Eight leads stand in a row in an open-sided plastic cover, right next to a motor's rotor. Design the piece that shuts the open side, keeps the leads off the rotor and holds back the epoxy poured round them.

Take heights in mm from the circuit board on which the piece stands; the cover ends at 8.3. Radii are from the motor's axis. The rotor's outside is at radius 20.25. The leads, up to 1.8 thick, fill a row 12.9 wide and come in to radius 21.8. The cover's side walls are 15 apart at the top, with grooves from radius 21.6 to 22.8, 16.4 across their floors; all of these narrow downward at 0.6° a side. The piece enters from the top after the leads are soldered. The resin rises to 7.5. Expect 80 °C. One per motor, 3,000 a year.

There is 1.55 mm between rotor and leads, and a curved wall divides it, 0.9 thick at the top: there its inner face lies at radius 20.8, 0.55 from the rotor, and its outer face at 21.7, just inside the leads.

At each side a post 0.9 wide carries a tongue 1 thick that reaches 0.6 into the cover's groove. The tongues hold the wall against the resin's push and lengthen the path by which resin could leak. The posts stand 13 apart, so the row of leads passes between them. The play is 0.1 on every sliding face.

The piece tapers downward by the same 0.6° as the cover. It therefore drops in freely and closes up only at the end of its travel. The channel between the posts is straight, so a mould that opened along the taper would drag on faces 8.3 high. The mould opens radially instead, where no face along its pull is longer than about 2 mm. PBT-GF30 V0 insulates and stays stiff at 80 °C in so thin a wall. The foot's edges are chamfered 0.2 to find the grooves.

CAD program (build123d, mm):

```python
"""Lead guide. Shields the leads from the rotor and dams the potting. It slides down the cover's grooves until it stands on the circuit board.

The board's top, from which the brief takes its heights, is at z = 5 here; the motor's axis is z.
"""

import math
from build123d import *

EDGE = 0.2  # broken edge
DRAFT = 0.6  # degrees, on the mouldings
CORE_Z = 8.35  # front of the motor's core, from which the board's height follows
CAP_H = 2
PIN_COLLAR_L = 1.35  # the board's stand-off
COVER_R = 25.4
COVER_INNER_R = 20.8
COVER_TOP = 13.3
CHAMBER_W = 15  # at its open end
GUIDE_WALL = 0.9
GUIDE_POST = 0.9  # at each side
GUIDE_PLAY = 0.1
TONGUE_T = 1  # runs in a groove of the cover's side wall
TONGUE_DEPTH = 0.7
BOARD_T = 0.8
BOARD_Z = CORE_Z - CAP_H - PIN_COLLAR_L - BOARD_T


def ring_piece(z0, z1, inner, outer, width, draft=DRAFT):
    """A piece of ring on +x between two parallel sides. It has these sizes at z0 and shrinks by the draft toward z1."""
    less = abs(z1 - z0) * math.tan(math.radians(draft))
    with BuildPart(mode=Mode.PRIVATE) as piece:
        with BuildSketch(Plane.XZ):
            with BuildLine():
                Polyline((inner, z0), (outer, z0), (outer - less, z1), (inner + less, z1), close=True)
            make_face()
        revolve(axis=Axis.Z)
        with BuildSketch(Plane.YZ):
            with BuildLine():
                Polyline((-width / 2, z0), (width / 2, z0), (width / 2 - less, z1), (less - width / 2, z1), close=True)
            make_face()
        extrude(amount=outer + 1, mode=Mode.INTERSECT)
    return piece.part


def tongue(bottom, play):
    """The band that forms the lead guide's two tongues; with play, their grooves."""
    inner = COVER_INNER_R + GUIDE_WALL
    return ring_piece(COVER_TOP, bottom, inner - play, inner + TONGUE_T + play, CHAMBER_W + 2 * (TONGUE_DEPTH - GUIDE_PLAY + play))


def guide_channel():
    """The room for the leads between the lead guide's two posts."""
    return ring_piece(BOARD_Z + BOARD_T, COVER_TOP, COVER_INNER_R + GUIDE_WALL, COVER_R, CHAMBER_W - 2 * (GUIDE_PLAY + GUIDE_POST), draft=0)


foot = BOARD_Z + BOARD_T
with BuildPart() as guide:
    add(ring_piece(COVER_TOP, foot, COVER_INNER_R, COVER_INNER_R + GUIDE_WALL + TONGUE_T / 2, CHAMBER_W - 2 * GUIDE_PLAY))
    add(tongue(foot, 0))
    add(guide_channel(), mode=Mode.SUBTRACT)
    chamfer(guide.edges().group_by(Axis.Z)[0], EDGE)

result = guide.part
```
